We need the large pulley that turns a furnace's crucible shaft. A ribbed belt with six PL ribs, 28 mm wide, drives it from a 100 mm pulley. That one runs at 30 rpm, 260 mm away, and the crucible should reach 15 rpm. The torque at the shaft is 135 N m, and twice that at a start.

Heights count from the upper face of the nut on the shaft's lower end. The belt runs from 6 to 34 mm. At 100 mm begins the rotor of the shaft's rotary seal, 140 mm outside. The nut must be able to press your part against this rotor, because the same pull holds the shaft in its seal.

The shaft measures 99.96 mm. Its key is 28 mm wide and 70 long with round ends, stands 6.4 mm proud and lies between 15 and 85 mm. A housing of 360 mm bore surrounds the drive, in air. Yearly need: 300.

Halving 30 rpm takes twice the small pulley's diameter, so the rim is 200 mm across. It is 40 mm high, with six grooves at 4.7 mm pitch in line with the belt. These have the PL profile of ISO 9982, with 40° between the flanks and 0.4 mm radii at crest and root, which makes them 4.9 mm deep. In grooves of 3.5 mm, 1.4 mm shallower, the belt's ribs would meet the bottom before they wedge, and could slip at a start. The small pulley has less of the belt round it and would slip first, so its designer is asked for the same 4.9 mm grooves.

The pulley is also a spacer. A hub of 140 mm, the rotor's own diameter, carries on to a height of 100 mm. The nut's pull then passes straight through it into the rotor. A full-width body would only add weight there.

It is turned from a forged ring of C45. The bore is ground to 100 mm, which leaves 0.04 mm on the shaft: it slides on by hand and still runs true. The keyway is broached through the whole length, so the pulley can pass over a key already in its seat. At a start the key's flank sees 270 N m / 53 mm / (42 × 6.4 mm²) = 19 MPa, which is light for this steel.

Blackening is enough in air.

CAD program (CadQuery, mm):

```python
"""Crucible pulley."""

import cadquery as cq

CARRIAGE_Z = 500
CARRIAGE_H = 300
CARRIAGE_TOP_T = 30
CARRIAGE_TOP = CARRIAGE_Z + CARRIAGE_H + CARRIAGE_TOP_T
FEED_T = 20
FEED_H = 210
FEED_TOP = CARRIAGE_TOP + FEED_T
SPINDLE_D = 100
SPINDLE_KEY = (28, 16, 70)
SPINDLE_PULLEY = 200
PULLEY_Z = 520
BELT_RIB = 4.7


def ribbed_rim(outline, diameter, z):
    """Leads an outline over six PL grooves, upward from z: 4.9 deep, 40 degrees between flanks, radii 0.4 at crest and root."""
    for k in range(6):
        at = lambda deep, along: (diameter / 2 - deep, z + BELT_RIB * k + along)
        outline = (
            outline.threePointArc(at(0.072, 0.229), at(0.263, 0.376))
            .lineTo(*at(4.655, 1.974))
            .threePointArc(at(4.918, 2.35), at(4.655, 2.726))
            .lineTo(*at(0.263, 4.324))
            .threePointArc(at(0.072, 4.471), at(0, BELT_RIB))
        )
    return outline


r, bore, high = SPINDLE_PULLEY / 2, SPINDLE_D / 2, FEED_TOP - FEED_H - 20 - PULLEY_Z
keyway = cq.Workplane("XY").box(bore + 6.6, SPINDLE_KEY[0], high, centered=(False, True, False))

rim = ribbed_rim(cq.Workplane("XZ").polyline([(bore, 0), (r, 0), (r, 6)]), SPINDLE_PULLEY, 6)

result = (
    rim.polyline([(r, 40), (70, 40), (70, high), (bore, high)], includeCurrent=True)
    .close()
    .revolve(360, (0, 0, 0), (0, 1, 0))
    .cut(keyway)
)
```
